- A one-way valve for the oil in a car's damper. One sits on the piston and one on the base valve, so 200,000 are needed a year.
- It lies on a flat ground seat inside a 36 mm bore, clamped at the middle by an M10 thread and a 14 mm shim.
- The seat has two ring channels. The outer one, 25 to 31 mm across, has a land out to 33 mm; the disc must close it one way and open it easily the other way.
- The inner channel, 14 to 23 mm across, feeds six 2.6 mm ports and must always stay open through the disc.
- Closed, it holds about 2.1 MPa.
- The disc can't be turned to a set angle in assembly.
- Oil, millions of strokes.

It has to lift at almost no pressure and yet not bulge into the channel when shut. One disc of 0.25 mm spring steel does both. Across the 3 mm outer channel, 2.1 MPa bends it with about 0.75 x 2.1 x (3 / 0.25)² = 227 MPa, which is low for this steel.

The diameter is 34 mm. That covers the outer land by 0.5 mm and leaves 1 mm to the bore all round for the oil that passes when it lifts.

Six 2.6 mm holes on an 18.5 mm circle keep the inner channel open. They lie wholly over that channel, which runs all the way round, so any angle works and no locating tab is needed. The 10.1 mm middle hole centres on the thread.

Blanking from strip makes all the holes and the outline in one tool.

The model, in CadQuery:

```python
"""Check disc."""

import cadquery as cq

VALVE_HOLE = 10.1
CHANNELS = [(7, 11.5), (12.5, 15.5)]
PORTS = 6
PORT_D = 2.6
CHECK_D = 34
CHECK_T = 0.25

result = (
    cq.Workplane("XY")
    .circle(CHECK_D / 2)
    .circle(VALVE_HOLE / 2)
    .polarArray(sum(CHANNELS[0]) / 2, 0, 360, PORTS)
    .circle(PORT_D / 2)
    .extrude(CHECK_T)
)
```
